- Joins the top of a cargo drone's frame leg to the flat hub plate above it.
- Datum: centre of the leg's end, on the pad's underside; X points away from the aircraft's centre.
- Leg: steel tube 35 × 2 mm, cut level at the top. It leans 24° from upright, toward −X as it rises.
- Hub plate: 6 mm thick, lies flat on the pad, with four M6 screws from above on a 64 mm circle, at 45° to X. Its cable hole is 40 mm, centred 5.4 mm from the datum toward −X.
- Two 14 mm power cables and a thin signal cable come up inside the leg and pass through.
- Load at full thrust: up to 20 kN of compression, with 9 kN sideways toward −X. Parked, the joint is pulled with about 1 kN.
- Outdoors, in rain.
- 120 a year.

The leg is steel and needs a permanent joint, while the hub plate must unscrew. So the pad is S355, which welds to the leg, and it carries the threads. It is laser-cut from 6 mm plate, then drilled and tapped. Six millimetres gives the M6 screws one diameter of thread. Bare S355 rusts in rain, so the pad is painted with the frame after welding, with its threads plugged.

The disc is 80 mm across, which leaves 5 mm of steel outside each tapped hole. About two-thirds of the leg's wall stands under the plate's cable hole, so the pad carries the compression outward to the plate in bending. 20 kN round 109 mm of wall is 184 N/mm. The widest gap, on the −X side, is 7.3 mm from the wall's middle to the hole's edge, which gives at most 184 × 7.3 / (6² / 6) = 224 MPa, against 355 MPa at yield. Compression presses the pad against the plate, so the screws only have to hold the parked pull and the side load.

The cable hole is 33 mm wide and stretched by 2 mm toward −X. The leg's bore drifts 2.7 mm that way over the pad's thickness, and the longer hole follows most of it, so that little of the pad's edge stands in the cables' way. Square edges would still stand 1.2 mm in the way at the top on the −X side and 0.5 mm at the underside on the +X side, and could chafe through the power cables' insulation. So the hole's top edge is rounded to 1 mm all round, and its lower edge to 0.5 mm over the quarter toward +X. The rest of the lower edge lies over the leg's wall, out of the cables' way, and stays square to keep its seat there. Both edges are rounded before the pad is welded, while the lower one can still be reached.

The part in OpenSCAD (millimetres):

```openscad
// Leg pad.

$fn = 96;

pad_d = 80;
pad_t = 6;
pad_pcd = 64;
pad_bore = 33;
pad_slot = 2;
// of the cable hole's edges, which the power cables can touch
top_round = 1;
low_round = 0.5;
eps = 0.01;

// Half of the cable hole's section, flaring out at the top
module bore_profile() {
    r = pad_bore / 2;
    polygon(concat(
        [[0, -eps], [r, -eps]],
        [for (a = [180 : -7.5 : 90])
            [r + top_round + top_round * cos(a), pad_t - top_round + top_round * sin(a)]],
        [[r + top_round, pad_t + eps], [0, pad_t + eps]]
    ));
}

module cable_hole() {
    for (x = [-pad_slot, 0])
        translate([x, 0, 0])
            rotate_extrude()
                bore_profile();
    translate([-pad_slot, 0, 0])
        rotate([90, 0, 90])
            linear_extrude(pad_slot) {
                bore_profile();
                mirror([1, 0]) bore_profile();
            }
}

// The lower edge is rounded only over the quarter toward +X: the rest sits on the leg's wall
module lower_round() {
    rotate([0, 0, -45])
        rotate_extrude(angle = 90)
            translate([pad_bore / 2 + low_round, low_round])
                difference() {
                    translate([-2 * low_round, -2 * low_round])
                        square(2 * low_round);
                    circle(low_round, $fn = 48);
                }
}

difference() {
    cylinder(d = pad_d, h = pad_t, $fn = 192);
    cable_hole();
    for (k = [0 : 3])
        rotate([0, 0, 45 + 90 * k])
            translate([pad_pcd / 2, 0, -eps])
                cylinder(d = 6, h = pad_t + 2 * eps);
    lower_round();
}
```
